A cargo robot has a side rail above each track. Design the support that carries the rail from the hull's side wall, past the moving track.

Datum: the wall's outer face, and the top of a 20 mm wide cross tube that comes out through it.
- Wall: 2 mm mild steel, backed inside by a bulkhead in line with the tube. It is free up to 60 mm above the tube.
- Rail: a channel open at the bottom, with 33 mm between its walls. The inner wall's inside surface is 75.5 mm out. Its lower edge is 201 mm up and the underside of its top 232.5 mm. The bottom is open for at least 40 mm each way along the rail.
- The inner wall has two 6.6 mm holes, 38 mm apart and 219 mm up, centred over the tube.
- Track: inner edge 78 mm out, top up to 150 mm high.

When someone leans on the frame, the joint sees 380 N sideways or 760 N down. The rail must come off for repair. 400 a year.

Sideways load decides the section. From the holes down to the first bend, 380 N × 173 mm gives 66 N m. A strip 70 mm wide and 6 mm thick has 420 mm³, so it sees 157 MPa. At 4 mm it would see about 350 MPa, and mild steel yields at 235.

The strip is S235, laser cut and folded three times. Its foot lies flat on the wall up to 46 mm, for welding. It then leans out gently, and more steeply above 137 mm, so that it passes inboard of the track's top. The last 40 mm is upright again and lies against the inside of the rail's inner wall, ending at 230 mm.

A notch 20.3 mm wide and 6 mm deep lets the foot straddle the cross tube, which locates the strut for welding and gives it more weld length.

Two M6 threads are cut in the 6 mm steel after welding, with a rail as the jig. No nuts are needed inside the rail, where no spanner reaches.

The part in CadQuery (millimetres):

```python
"""Strut."""

import math
import cadquery as cq

SIDES = (-1, 1)
SKIN_T = 1.5
STRUT_T = 6
BELT_T = 11
BAR_H = 14
IDLER_R = 105
IDLER_Z = IDLER_R + BELT_T + BAR_H
HULL_X = 200
TUBE_W = 20
TUBE_H = 40
TUBE_TOP = IDLER_Z + TUBE_H / 2
TAB_PLAY = 0.3  # of the tabs and notches that locate the loose plates for welding
RAIL_X = 292
RAIL_W = 36
RAIL_TOP = 384
STRUT_W, STRUT_Z, STRUT_BOLT_SPAN, STRUT_BOLT_DROP = 70, TUBE_TOP, 38, 15
STRUT_NOTCH = 6  # its foot straddles the cross tube
LEG_X = RAIL_X - RAIL_W / 2
ACROSS = cq.Plane((0, 0, 0), (-1, 0, 0), (0, 1, 0))


def folded(plane, corners, t, width):
    """Sheet of thickness t on the right of a profile, bent with an inside radius of t."""
    headings = [math.atan2(b[1] - a[1], b[0] - a[0]) for a, b in zip(corners, corners[1:])]
    backs = []
    for (x, y), a, b in zip(corners, [headings[0], *headings], [*headings, headings[-1]]):
        middle, mitre = (a + b) / 2, t / math.cos((b - a) / 2)
        backs.append((x + mitre * math.sin(middle), y - mitre * math.cos(middle)))
    sheet = cq.Workplane(plane).polyline([*corners, *reversed(backs)]).close().extrude(width / 2, both=True)
    for corner, back, a, b in zip(corners[1:-1], backs[1:-1], headings, headings[1:]):
        inside, outside = (corner, back) if b > a else (back, corner)
        for point, radius in ((inside, t), (outside, 2 * t)):
            place = plane.toWorldCoords((*point, 0)).toTuple()
            sheet = sheet.edges(cq.selectors.NearestToPointSelector(place)).fillet(radius)
    return sheet


STRUT_REACH, STRUT_TOP = LEG_X + SKIN_T - HULL_X, RAIL_TOP - 4 - STRUT_Z
STRUT_PROFILE = [(0, -STRUT_NOTCH), (0, 46), (30, 137), (STRUT_REACH, STRUT_TOP - 40), (STRUT_REACH, STRUT_TOP)]
STRUT_HOLES = [(-STRUT_REACH - STRUT_T, e * STRUT_BOLT_SPAN / 2, RAIL_TOP - STRUT_BOLT_DROP - STRUT_Z) for e in SIDES]

notch = cq.Workplane("XY", origin=(0, 0, -STRUT_NOTCH)).box(
    2 * STRUT_T, TUBE_W + TAB_PLAY, STRUT_NOTCH, centered=(True, True, False)
)
holes = (
    cq.Workplane("YZ", origin=(STRUT_HOLES[0][0], 0, 0))
    .pushPoints([hole[1:] for hole in STRUT_HOLES])
    .circle(3)
    .extrude(STRUT_T)
)
strut = folded(ACROSS, STRUT_PROFILE, STRUT_T, STRUT_W).cut(notch).cut(holes)

result = strut
```
